This panel closes the left side of a low hire robot. Heights are from the floor, lengths from the axle. Seams with its neighbours lie 298 mm behind and 186 mm ahead. Its outer face is 300 mm from the centre line and its top 296 mm high. From there it closes the gap to the deck, whose edge lies 271 mm from the centre line, moving in to 260 mm between 150 and 176 mm ahead.

A light panel behind it pushes a U-shaped rib, open to the front, into the face. The upper leg is 10.8 mm high at 272 mm and reaches 124.4 mm ahead; the lower is 20.8 mm at 190 mm and reaches 146.4 mm. The back leg is 7.8 mm wide and ends 140.4 mm behind. Fixing screws 26 mm up must be reachable from the side. Crests of ramps rise 12 mm beneath it. Trolleys hit it, and people pull it with 150 N. 200 a year.

Trolley knocks should leave a dent and not a crack, and this volume won't pay for a mould. So it is 1.5 mm steel sheet, laser-cut, bent once and powder coated. Steel also takes welded fixings inside, which keeps screw heads off the face.

The single bend, 2.5 mm inside, turns the top into a rim and stiffens the long edge. The rim is 28 mm wide and grows to 39 mm at the front, always 1 mm from the deck. The panel is 483 mm long, half a millimetre short of each seam line.

The light's slot clears the rib by 0.6 mm all round. It leaves a tongue 65 mm high that hangs on at the front only, so the light panel has to back it.

The lower edge is at 35 mm. That is above the heads of the fixing screws, and leaves 23 mm over a crest. The lower front corner is rounded and the lower rear one notched.

The model, in CadQuery:

```python
"""Left cover."""

import cadquery as cq

BODY_L = 800
BODY_W = 600
DECK_Z = 300
SIDE_X, END_Y = BODY_W / 2, BODY_L / 2
DECK_T, SKIN, SEAM = 4, 1.5, 1
RIM_Z, SKIRT_Z = DECK_Z - DECK_T, 35
REAR_SEAM_Y, RIM_W = -298, 28
NOSE_X, NOSE_SEAM_Y, NOSE_RIM_W = 296, 186, 35
DECK_STEP_Y = (150, 176)
SIDE_BEND_R, SIDE_NOTCH, SIDE_CORNER_R = 2.5, (7, 14), 10
LIGHT_REAR_Y, LIGHT_BEND_W, LIGHT_R = -141, 9, 30
UPPER_Z, UPPER_W, UPPER_END_Y = 272, 12, 125
LOWER_Z, LOWER_W, LOWER_END_Y = 190, 22, 147


def folded_sheet(y0, y1):
    """The side and its rim, bent from one sheet."""
    outer_r = SIDE_BEND_R + SKIN
    rim_end = NOSE_X - NOSE_RIM_W - 5
    return (
        cq.Workplane("XZ")
        .workplane(offset=-y1)
        .moveTo(-SIDE_X, SKIRT_Z)
        .lineTo(-SIDE_X, RIM_Z - outer_r)
        .tangentArcPoint((-SIDE_X + outer_r, RIM_Z), relative=False)
        .lineTo(-rim_end, RIM_Z)
        .lineTo(-rim_end, RIM_Z - SKIN)
        .lineTo(-SIDE_X + outer_r, RIM_Z - SKIN)
        .tangentArcPoint((-SIDE_X + SKIN, RIM_Z - outer_r), relative=False)
        .lineTo(-SIDE_X + SKIN, SKIRT_Z)
        .close()
        .extrude(y1 - y0)
    )


def deck_opening():
    """The opening inside the cover's rim."""
    side, nose = SIDE_X - RIM_W, NOSE_X - NOSE_RIM_W
    return (
        cq.Workplane("XY")
        .workplane(offset=RIM_Z - 2 * SKIN)
        .polyline([(0, -END_Y), (-side, -END_Y), (-side, DECK_STEP_Y[0]), (-nose, DECK_STEP_Y[1]), (-nose, END_Y), (0, END_Y)])
        .close()
        .extrude(DECK_Z - RIM_Z + 2 * SKIN)
    )


def light_slot():
    """The U of a side light, through the skin."""
    top, low, back = UPPER_Z + UPPER_W / 2, LOWER_Z - LOWER_W / 2, LIGHT_REAR_Y
    under, over, inner = UPPER_Z - UPPER_W / 2, LOWER_Z + LOWER_W / 2, LIGHT_REAR_Y + LIGHT_BEND_W
    upper_r, lower_r, inner_r = UPPER_W / 2 - 1, LOWER_W / 2 - 1, LIGHT_R - LIGHT_BEND_W
    return (
        cq.Workplane("YZ")
        .workplane(offset=-SIDE_X)
        .moveTo(back + LIGHT_R, top)
        .lineTo(UPPER_END_Y - upper_r, top)
        .tangentArcPoint((UPPER_END_Y, top - upper_r), relative=False)
        .lineTo(UPPER_END_Y, under + upper_r)
        .tangentArcPoint((UPPER_END_Y - upper_r, under), relative=False)
        .lineTo(inner + inner_r, under)
        .tangentArcPoint((inner, under - inner_r), relative=False)
        .lineTo(inner, over + inner_r)
        .tangentArcPoint((inner + inner_r, over), relative=False)
        .lineTo(LOWER_END_Y - lower_r, over)
        .tangentArcPoint((LOWER_END_Y, over - lower_r), relative=False)
        .lineTo(LOWER_END_Y, low + lower_r)
        .tangentArcPoint((LOWER_END_Y - lower_r, low), relative=False)
        .lineTo(back + LIGHT_R, low)
        .tangentArcPoint((back, low + LIGHT_R), relative=False)
        .lineTo(back, top - LIGHT_R)
        .tangentArcPoint((back + LIGHT_R, top), relative=False)
        .close()
        .extrude(SKIN)
    )


def make_left_cover():
    y0, y1 = REAR_SEAM_Y + SEAM / 2, NOSE_SEAM_Y - SEAM / 2
    notch_y, notch_z = y0 + SIDE_NOTCH[0], SKIRT_Z + SIDE_NOTCH[1]
    skin_x = -SIDE_X + SKIN / 2
    notch = cq.Workplane("XY").box(4 * SKIN, 2 * SIDE_NOTCH[0], 2 * SIDE_NOTCH[1]).translate((skin_x, y0, SKIRT_Z))
    return (
        folded_sheet(y0, y1)
        .cut(notch)
        .edges("|X")
        .edges(cq.selectors.NearestToPointSelector((skin_x, notch_y, notch_z)))
        .fillet(3)
        .edges("|X")
        .edges(cq.selectors.NearestToPointSelector((skin_x, y1, SKIRT_Z)))
        .fillet(SIDE_CORNER_R)
        .cut(deck_opening())
        .cut(light_slot())
    )


result = make_left_cover()
```
